We need the metal body of a steered, undriven cart wheel, 120 a year. Measure from its mid-plane, outward positive. Two tapered roller bearings, 100 mm outside, sit from −58 to −31 and from 9 to 36, with a lip seal of the same outside diameter from −69 to −59. A flat leg stands at −75. A cap of 170 mm closes the outer end at 56, with eight M10 screws on a 136 mm circle. A polyurethane tread 140 mm wide is moulded on a 310 mm diameter and must not creep sideways. The wheel carries 50 kN and is scrubbed sideways as it steers, on dusty indoor floors.

A hub, a web and a rim in one piece suit a steel casting: the pattern is simple, and little is left to machine. Inside the rim and round the hub, 1.5 degrees of draft let the pattern draw.

Scrubbing bends the web most at the hub, so it is 44 mm thick there and 28 at the rim. It lies toward the outer side. The hub's 176 mm outer face leaves 38 mm of wall for the cap's M10 threads, 24 mm deep.

Both bearing seats are bored to P7, 99.941 to 99.976 mm, a tight fit, against an 88 mm shoulder 40 mm long. The inner seat runs on to take the seal. The hub's back ends at −70, 5 mm from the leg.

The rim is milled true with the bore and gets two grooves, 12 wide and 2 deep, which key the tread sideways. The bond carries most of the scrubbing, so the rim is blasted and primed before the polyurethane is poured. Four small holes through the hub hold the core on the mill.

The model, in CadQuery:

```python
"""Rear core."""

import math
import cadquery as cq

SIDES = (1, -1)
REAR_R = 175
REAR_HALF = 70
TREAD_T = 20
REAR_HUB_FACE = 56
HUB_R = 85
RIM_T = 16
CAP_PCD = 136
CAP_SCREWS = 8
WEB_T, WEB_ROOT_T, DRAFT = 28, 44, 1.5
CLAMP_D, CLAMP_SINK = 6.6, (18, 25)  # four holes under the cap hold the core on the mill
CAP_TAP_DEPTH = 24
RIM_GROOVE_W, RIM_GROOVE_DEPTH, RIM_GROOVE_Z = 12, 2, 35  # two grooves key the tread against side forces
PRESS = 0.06
LEG_U = 75
TAPER_D, TAPER_T, TAPER_SHOULDER_D = 100, 27, 88  # tapered roller bearing 33013
TAPER_SEAT_D = TAPER_D - PRESS  # drawn at the tight end of P7
MOUTH_T, RING_L, NUT_T, HUB_END_T = 5, 17, 111, LEG_U + REAR_HUB_FACE


def outline(points):
    """A polygon; a third number rounds that corner."""
    shape = cq.Sketch().polygon([p[:2] for p in [*points, points[0]]])
    for x, y, radius in (p for p in points if len(p) == 3):
        shape = shape.reset().vertices(cq.selectors.NearestToPointSelector((x, y, 0))).fillet(radius)
    return shape.reset()


def circle_of(diameter, count, start=0):
    angles = [math.radians(start + 360 * k / count) for k in range(count)]
    return [(diameter / 2 * math.cos(a), diameter / 2 * math.sin(a)) for a in angles]


def rim_outside(radius, half):
    """The machined rim under the tread, from the wheel's face to its back."""
    groove = lambda z: [(radius, z + RIM_GROOVE_W / 2), *((radius - RIM_GROOVE_DEPTH, z + s * RIM_GROOVE_W / 2) for s in SIDES), (radius, z - RIM_GROOVE_W / 2)]
    return [(radius, half), *groove(RIM_GROOVE_Z), *groove(-RIM_GROOVE_Z), (radius, -half)]


def core_outside(radius, half, face, back, stock=0, rim=None):
    """A wheel core from the hub's face round to its back; as cast, stock stands on the ends of hub and rim, and rim is its outside."""
    lean, dish, inner, root, side = math.tan(math.radians(DRAFT)), half - 6, radius - RIM_T, face - 3, half + stock
    return [(HUB_R + 3 - stock, face + stock), (HUB_R + 6, root, 3), (inner - 4, dish), (inner + stock * 2 / 3, side), *(rim or rim_outside(radius, half)),
            (inner - 4 + stock * lean, -side), (inner - 4 - (half + dish - WEB_T) * lean, dish - WEB_T, 8),
            (HUB_R + (root - WEB_ROOT_T - back) * lean, root - WEB_ROOT_T, 10), (HUB_R - stock * lean, back - stock)]


def taper_seats(start):
    """The bore of a hub on two tapered bearings, whose spindle leaves the leg at z = start."""
    seat, shoulder = TAPER_SEAT_D / 2, TAPER_SHOULDER_D / 2
    first, second = start + RING_L + TAPER_T, start + NUT_T - TAPER_T
    return [(seat, start + HUB_END_T, 1), (seat, second), (shoulder, second), (shoulder, first), (seat, first), (seat, start + MOUTH_T, 1)]


REAR_CORE = (REAR_R - TREAD_T, REAR_HALF, REAR_HUB_FACE, MOUTH_T - LEG_U)
CAP_HOLES = circle_of(CAP_PCD, CAP_SCREWS, 180 / CAP_SCREWS)
CLAMP_HOLES = circle_of(CAP_PCD, 4, 45)
size = REAR_CORE
bore = taper_seats(-LEG_U)

(r, face, edge), back = bore[0], bore[-1][1]
inside = [(r + edge, back), (r, back + edge), *bore[-2:0:-1], (r, face - edge), (r + edge, face)]
core = (
    cq.Workplane("XZ")
    .placeSketch(outline(core_outside(*size) + inside))
    .revolve(360, (0, 0, 0), (0, 1, 0))
)
core = (
    core.copyWorkplane(cq.Workplane("XY", origin=(0, 0, face)))
    .pushPoints(CAP_HOLES)
    .hole(10, CAP_TAP_DEPTH)
)
for end in (cq.Workplane("XY", origin=(0, 0, face)), cq.Workplane("YX", origin=(0, 0, back))):
    core = core.copyWorkplane(end).pushPoints(CLAMP_HOLES).hole(*CLAMP_SINK)
    core = (
        core.copyWorkplane(end.workplane(offset=-CLAMP_SINK[1]))
        .pushPoints(CLAMP_HOLES)
        .cskHole(CLAMP_D, CLAMP_SINK[0], 118, face - back)
    )

result = core
```
